An underwater motor sits in a can, 30 mm in diameter, that stands on a steel end block and is sealed there by an O-ring only. This part ties the can down and keeps it from turning, also when somebody pulls out the lid at the top. Take 50 N upwards.

Measure heights from the end block's lower face. The block is 16 high and has two M3 threads in its outboard side, 12.5 to each side of the can's axis and 10.5 up. A square steel collar, 38 wide, is welded round the can near its top, with its underside at 126. Outboard there is 3 mm between the can and the plane of the block's outer face, and nothing may stand out beyond that plane, save at the collar, which itself does by 1 mm, for the tank's wall is close. The block will be recessed to suit you, and the flange that lies between it and the can, 36 in diameter and 2 thick, will be given a flat. Quantity: 200 a year.

Only a flat strip fits into 3 mm, so this is 2.66 mm 316 sheet, cut by laser. Let into the block it lies flush, and it clears the can by about 0.3.

It is 38 wide, like the collar, and 126 tall, so its upper end butts against the collar's underside and is welded there. Stainless of the same grade welds cleanly and stands the water.

At the foot, two M3 screws hold it to the block. Their holes are countersunk, 1.7 deep in the 2.66, so that no head stands out towards the wall.

Three 20 mm holes up the middle take about 20 g out of 100, which the lifting drive need not carry. The section left beside a hole is 18 × 2.66. If 50 N on the can's axis, 17 away, bent it alone, it would see 50 × 17 / 21 = 40 MPa, far below what 316 yields at.

The part in FreeCAD (millimetres):

```python
"""Stay, lying flat: y is the height above the end block's lower face, and the outboard face is up."""

import FreeCAD as App
import Part
from FreeCAD import Vector

end_half = 16
can_l = 112
base_t = 2
lid_w = 38
collar_t = 4
stay_t, stay_windows, stay_holes, stay_screw_z = 2.66, (43, 73, 103), 12.5, 10.5
CLEAR = {2.5: 2.9, 3: 3.4, 4: 4.5, 5: 5.5}
Z = Vector(0, 0, 1)
SIDES = (-1, 1)


def hole(shape, d, point, way, depth, lead=0):
    """A hole from point along way, with a lead-in chamfer at its mouth."""
    shape = shape.cut(Part.makeCylinder(d / 2, depth, point, way))
    if lead:
        shape = shape.cut(Part.makeCone(d / 2 + lead, d / 2, lead, point, way))
    return shape


def countersunk(shape, size, point, way, depth):
    """A clearance hole for an ISO 10642 screw."""
    return hole(shape, CLEAR[size], point, way, depth, (2.24 * size - CLEAR[size]) / 2)


part = Part.makeBox(lid_w, end_half + base_t + can_l - collar_t, stay_t, Vector(-lid_w / 2, 0, 0))
part = part.makeFillet(1, [e for e in part.Edges if e.BoundBox.ZLength > stay_t / 2])
for y in stay_windows:
    part = hole(part, 20, Vector(0, y, 0), Z, stay_t)
for s in SIDES:
    part = countersunk(part, 3, Vector(s * stay_holes, stay_screw_z, stay_t), -Z, stay_t)

result = part.removeSplitter()
Part.show(result)
```
